At the crown of a drone's cage, eight 3 mm wires meet under a printed cap. This part lies beneath them and closes the cap.

- Heights are from the centre line of the lower wires; radii from the craft's axis.
- Four lower wires run radially at 75, 105, 255 and 285 degrees, at height 0. Their hooks point up into the cap.
- Four upper wires run at 45, 135, 225 and 315 degrees, at height 6. Each turns down at radius 6, with a 4.5 mm bend, and its tip is at height -5.
- The cap is 33 mm across, with its underside at -1. Above each wire it has a groove 3.3 mm wide, open downward. It must not turn on this part.
- Four M2 screws come down through the cap at (±10, ±2.7) and end at -5.5.
- Any wire may pull outward with 65 N.
- Room: 40 mm across, down to -20.
- 100 a year.

Two layers of wire need support at two heights, and the screws need threads that survive repeated opening. Both suit one piece of aluminium, milled from the solid and anodised.

The base is a disc, 33 mm across and 4.5 thick. Its face is at height -1.5, so the lower wires lie directly on it, 0.5 mm below the cap. That gap lets the screws draw the two together onto the wires.

Four tongues rise 6 mm from the face to carry the upper wires. They start at radius 10.5, where the hook's bend ends, and run to 16. At 2.8 mm wide they enter the cap's 3.3 mm grooves and keep it from turning.

The upper wires' hooks drop into 3.2 mm holes at radius 6, chamfered to lead them in. About 3 mm of each hook bears on its hole, so a 65 N pull gives some 7 MPa. The M2 threads run right through and hold 4 mm of screw.

CAD program (CadQuery, mm):

```python
"""Hub plate. It carries the side ribs (the lower wires) on its face and the main ribs (the upper wires) on four tongues, which clock the hub (the cap); the hub's screws go into it.

The origin is on the craft's axis, on the disc's underside: z = 0 is height -6 in the brief. The heights in the constants, 377 to 389, count from the floor that the craft stands on."""

from math import cos, radians, sin
import cadquery as cq

M2 = 2
QUADRANTS = ((1, -1), (-1, -1), (-1, 1), (1, 1))
ARM_ANGLES = (315, 225, 135, 45)  # front right, rear right, rear left, front left
RIB_D = 3
RIB_BORE = 3.2
TIGHT_BEND = 4.5
LEAD_IN = 0.3
MAIN_TOP_Z = 389
SIDE_TOP_Z = 383
MAIN_HOOK = (6, 378)
HUB_D = 33
HUB_Z = 377
HUB_PLATE_T = SIDE_TOP_Z - RIB_D / 2 - HUB_Z
HUB_SCREWS = [(10 * sx, 2.7 * sy) for sx, sy in QUADRANTS]
TONGUE_FROM, TONGUE_L, TONGUE_W, TONGUE_H = MAIN_HOOK[0] + TIGHT_BEND, 5.5, 2.8, MAIN_TOP_Z - SIDE_TOP_Z


def polar(r, angle):
    a = radians(angle)
    return r * cos(a), r * sin(a)


HOOK_HOLES = [polar(MAIN_HOOK[0], a) for a in ARM_ANGLES]

tongues = (
    cq.Workplane("XY")
    .polarArray(TONGUE_FROM + TONGUE_L / 2, ARM_ANGLES[-1], 360, 4)
    .rect(TONGUE_L, TONGUE_W)
    .extrude(HUB_PLATE_T + TONGUE_H)
)

plate = (
    cq.Workplane("XY")
    .circle(HUB_D / 2)
    .extrude(HUB_PLATE_T)
    .faces(">Z")
    .workplane()
    .pushPoints(HOOK_HOLES)
    .cskHole(RIB_BORE, RIB_BORE + 2 * LEAD_IN, 90)
    .pushPoints(HUB_SCREWS)
    .hole(M2)
    .union(tongues)
)

result = plate
```
